A 50 kg underwater vehicle is hoisted by a plate on top of its round hull. Two of these pieces, one a side, carry the pull from that plate to the hull. Datum: the hull's axis at the middle of the lifting gear; z along the hull, y up, x outward to this side.
- The hull is 230 across, with a 1 mm rubber liner on it.
- Two solid lugs stand on the hull's side at y 0, z -24 and +24. Each is 12 long, 14 high and reaches 123 from the axis. The piece must stay inside that reach.
- A steel tab, 4 thick and 60 long, is welded on top at x 4 to 8. The other side's piece starts beyond x 0.
- Worst load: 610 N upward at the tab, all of it taken by one lug.
- Salt water, wet deck, rope and hook knocks.
- 80 a year.

The strip hangs on the lugs by two windows, so no screw carries the hoist into the hull. Only the three M5 bolts through plate and tabs carry it, above the strip. Each window is 12.6 long and about 14.6 high, which leaves 0.3 mm round the lug. The strip goes on from the side, and that is why it ends 1 mm short of the middle plane on top.

316 stainless welds to the tab and stands salt water. The blank is laser-cut with its windows, then rolled to an inside radius of 116 over the liner. At this volume that needs no tool.

The crown bends most. A section 68 wide and 4 thick has a modulus of 68 x 16 / 6 = 181 mm³, and I estimate 155 MPa there against a yield of about 205. A proof lift must confirm it. The lug bears with 610 / (12 x 4) = 13 MPa. The strip runs on to 13° below the horizontal, so 19 mm of steel remains under each window.

CAD program (build123d, mm):

```python
"""Band."""

import math
from build123d import *

HULL_R = 115
BAND_W = 68
BAND_T = 4
LINER_T = 1
BAND_DROP = 13
BAND_SCREW = 24
BAND_R = HULL_R + LINER_T + BAND_T
HULL_LUG_L = 12
LUG_WINDOW = (HULL_LUG_L + 0.6, 7.2)  # length, and degrees round the hull
BAIL_T = 8
BAND_TOP = math.degrees(math.acos((BAIL_T / 2 - 3) / BAND_R))  # the two halves end under the bail
CUT = Mode.SUBTRACT


def outline(points, plane=Plane.XZ):
    """A sketch through corners (u, v), or (u, v, radius) where they are rounded."""
    with BuildSketch(plane) as sketch:
        with BuildLine():
            Polyline([p[:2] for p in points], close=True)
        make_face()
        for u, v, radius in (p for p in points if len(p) == 3):
            fillet(sketch.vertices().sort_by_distance((u, v, 0))[0], radius)
    return sketch.sketch


def panel(u0, u1, v0, v1, radius=0, plane=Plane.XY):
    return outline([(u, v, radius) if radius else (u, v) for u, v in ((u0, v0), (u1, v0), (u1, v1), (u0, v1))], plane)


def rolled(r, thickness, angles, z0, z1, mode=Mode.ADD):
    """A strip of sheet rolled about Z on the inside radius r."""
    revolve(panel(r, r + thickness, z0, z1, plane=Plane.XZ.rotated((0, 0, angles[0]))), Axis.Z, angles[1] - angles[0], mode=mode)


r = HULL_R + LINER_T
thickness = BAND_T

length, angle = LUG_WINDOW
with BuildPart() as part:
    rolled(r, thickness, (-BAND_DROP, BAND_TOP), -BAND_W / 2, BAND_W / 2)
    for z in (-BAND_SCREW, BAND_SCREW):
        rolled(r - 1, thickness + 2, (-angle / 2, angle / 2), z - length / 2, z + length / 2, CUT)

result = part.part
```
